Please design the seal under the side covers of a robot's forearm. There is one cover on each side, and one seal should fit both; 800 a year.

Measure from the wrist axis, along the forearm. At its face the cover's rim is 85.8 wide with a round rear end, 377 behind the axis, and a round nose of 48.9 radius about the axis. Inside, the cover is hollow over a width of 58.2, with round ends centred 334 behind the axis and on it. Eight M4 screws hold it: pairs at 341, 217 and 93 behind, 34 to each side, and one pair 30 ahead, 31 to each side.

The forearm's face is milled flat, but a bay 80 wide opens in it from 109 to 360 behind the axis, with corners of 26 radius at the rear and 12 at the front. On one side of the forearm the seat of a motor plate, 79 wide with corners of 6.5 radius, takes this opening on to 104.5 behind the axis. Ribs 13 wide in the bay carry the two rear pairs of screws. A bore of 77 diameter opens about the axis, and a channel 32 wide joins it to the bay. Belts run in the middle, 26 wide at their pulleys. Grease inside, spatter and grinding dust outside. The covers are opened for belt changes.

Both faces are machined, so a thin flat sheet is enough: 1 mm nitrile rubber, which stands grease, cut on a steel-rule die. Tightened to 0.85 it is squeezed by 15%.

The outline stays only 0.1 inside the cover's edge. Beside the bay the cover's rim overlaps the forearm by just 2.9 mm, and the rubber has to use nearly all of it: 2.8 mm.

The opening is one long slot, 57 wide with round ends. It reaches 0.6 mm inside the cover's wall, so the whole rim is backed by rubber, and still clears the pulleys by 15 on each side.

Eight 4.5 mm holes take the screws, with at least 3 mm of rubber left round each. The shape is symmetrical about the forearm's line, so the same piece lies under either cover.

The model, in CadQuery:

```python
"""Side gasket. x runs forward along the forearm and counts from the elbow: the wrist axis lies at x = 700."""

import math
import cadquery as cq

FOREARM = 700  # elbow to the wrist centre
CLEAR = {3: 3.4, 4: 4.5, 5: 5.5, 6: 6.6, 8: 9, 10: 11, 16: 18}
SIDES = (-1, 1)  # the two sides of the forearm's line


def polar(r, angle):
    return r * math.cos(math.radians(angle)), r * math.sin(math.radians(angle))


RUBBER = (1, 0.85)
NOSE_R = 49
COVER_TIP = 323
COVER_R = 43
COVER_SCREW_X, COVER_SCREW_Z, COVER_END_SCREW = (359, 483, 607), 34, (43.5, 46)
SIDE_SCREWS = [(x, s * COVER_SCREW_Z) for x in COVER_SCREW_X for s in SIDES] + [(FOREARM + polar(*COVER_END_SCREW)[0], s * polar(*COVER_END_SCREW)[1]) for s in SIDES]


def side_gasket_outline(r=COVER_R - 0.2, nose=NOSE_R - 0.2):
    start = 180 - math.degrees(math.asin(r / nose))  # where the flanks run into the nose
    rear = COVER_TIP + COVER_R - r
    flank = FOREARM + polar(nose, start)[0]
    step = start / 4
    flat = 0.1  # half the short flat at the rear, and what the nose's arcs are smaller than the nose

    wire = cq.Workplane("XY").moveTo(flank, -r)
    for k in (-3, -1, 1, 3):
        x, y = polar(flat / polar(1, step)[0], k * step)  # centre of the arc
        begin, middle, end = [
            (FOREARM + x + dx, y + dy)
            for dx, dy in (polar(nose - flat, j * step) for j in (k - 1, k, k + 1))
        ]
        wire = wire.lineTo(*begin).threePointArc(middle, end)
    return (
        wire.lineTo(flank, r)
        .lineTo(rear + r - flat, r)
        .tangentArcPoint((rear, flat), relative=False)
        .lineTo(rear, -flat)
        .tangentArcPoint((rear + r - flat, -r), relative=False)
        .close()
    )


GASKET_OPENING_R = 28.5
OPENING_CORNER_R = GASKET_OPENING_R - 0.1
OPENING_X = (COVER_TIP + COVER_R - GASKET_OPENING_R, FOREARM + GASKET_OPENING_R)
t = RUBBER[0]

gasket = side_gasket_outline().extrude(t)

opening = (
    cq.Workplane("XY")
    .moveTo(sum(OPENING_X) / 2, 0)
    .rect(OPENING_X[1] - OPENING_X[0] - 2 * OPENING_CORNER_R, 2 * (GASKET_OPENING_R - OPENING_CORNER_R))
    .offset2D(OPENING_CORNER_R)
    .extrude(t)
)
holes = cq.Workplane("XY").pushPoints(SIDE_SCREWS).circle(CLEAR[4] / 2).extrude(t)

result = gasket.cut(opening).cut(holes)
```
